Each corner of a welded platform frame rests on two universal joints. Design the piece they bolt to; 120 a year.

It leans 35 degrees from vertical and looks outward and down. Datum: the joints' seating plane, midway between their axes, y up the slope.

- **Joints:** axes at 85 mm to either side. Each has a 150 mm flange, 14 mm thick, a 100 mm pilot that reaches 64 mm past the seating plane, and six M10 × 30 screws on a 126 mm circle, the first on the line between the axes.
- **Frame:** a horizontal pad closes the top, 101 mm up the slope. Side plates stand 416 mm apart. A 12 mm plate meets the rear square on, its lower face at y -92.

Each joint may bring 20.4 kN in any direction, and about 84 kN once in a runaway, acting 130 mm in front of the seating plane. The seats must be true after welding.

A load of 20.4 kN at 130 mm makes a moment of 2.65 kN m on each seat. Six screws on a 63 mm radius then see up to 2,650 / (3 · 0.063) = 14 kN. In a runaway the flange heels on its edge and the farthest screw takes about 33 kN, so the screws must be class 12.9 and the threads need depth. I take 30 mm S355 plate, flame-cut, which welds to its neighbours.

- **Seats:** two 152 mm spot faces, 3 mm deep, are cut after the frame is stress-relieved, together with the 100 mm bores. Weld distortion is machined away there, and the rest of the face stays raw.
- **Threads:** 27 mm remains under the seats. Each M10 hole goes through and is tapped for 20 mm, of which the screws use 16.
- **Outline:** 416 mm wide to fit between the side plates. The top edge is bevelled at 35 degrees, so it lies flat under the pad.

The model, in CadQuery:

```python
"""Joint plate. z = 0 is the raw front face, and z points out of it; the joints' seating plane lies at z = -3."""

import math
import cadquery as cq

UPPER_SPACING = 170
UPPER_TILT = 35
COARSE = {4: 0.7, 5: 0.8, 6: 1, 8: 1.25, 10: 1.5, 12: 1.75, 16: 2, 20: 2.5}


def sin(degrees):
    return math.sin(math.radians(degrees))


def cos(degrees):
    return math.cos(math.radians(degrees))


def polar(radius, angle):
    return radius * cos(angle), radius * sin(angle)


OVERHANG = 130  # from the mounting face to the joint's centre
JOINT_FLANGE_D = 150
JOINT_PILOT = 100
SPOT_D, SPOT_DEPTH = JOINT_FLANGE_D + 2, 3  # the flange's seat is cut last, in the welded, stress-relieved frame
JOINT_SCREWS = [polar(63, 60 * k) for k in range(6)]


def joint_holes(spacing):
    """For the screws of two joint housings."""
    return [(x + side * spacing / 2, y) for side in (-1, 1) for x, y in JOINT_SCREWS]


def joint_seats(spacing):
    return [(side * spacing / 2, 0) for side in (-1, 1)]


CORNER_W = 440
PAD_UNDER = 157
SIDE_T = 12
JOINT_PLATE_T, JOINT_PLATE_DROP = 30, 92
UPPER_OVERHANG = OVERHANG - SPOT_DEPTH
JOINT_PLATE_RISE = (PAD_UNDER - UPPER_OVERHANG * sin(UPPER_TILT)) / cos(UPPER_TILT)

back_rise = JOINT_PLATE_RISE - JOINT_PLATE_T * math.tan(math.radians(UPPER_TILT))
seating_plane = cq.Workplane("XY", origin=(0, 0, -SPOT_DEPTH))

plate = (
    cq.Workplane("YZ")
    .polyline([
        (-JOINT_PLATE_DROP, -JOINT_PLATE_T),
        (back_rise, -JOINT_PLATE_T),
        (JOINT_PLATE_RISE, 0),
        (-JOINT_PLATE_DROP, 0),
    ])
    .close()
    .extrude(CORNER_W / 2 - SIDE_T, both=True)
    .copyWorkplane(cq.Workplane("XY"))
    .pushPoints(joint_seats(UPPER_SPACING))
    .circle(SPOT_D / 2)
    .cutBlind(-SPOT_DEPTH)
    .copyWorkplane(seating_plane)
    .pushPoints(joint_seats(UPPER_SPACING))
    .cskHole(JOINT_PILOT, JOINT_PILOT + 2, 90)
    .copyWorkplane(seating_plane)
    .pushPoints(joint_holes(UPPER_SPACING))
    .cboreHole(10 - COARSE[10], 10, 20)
)

result = plate
```
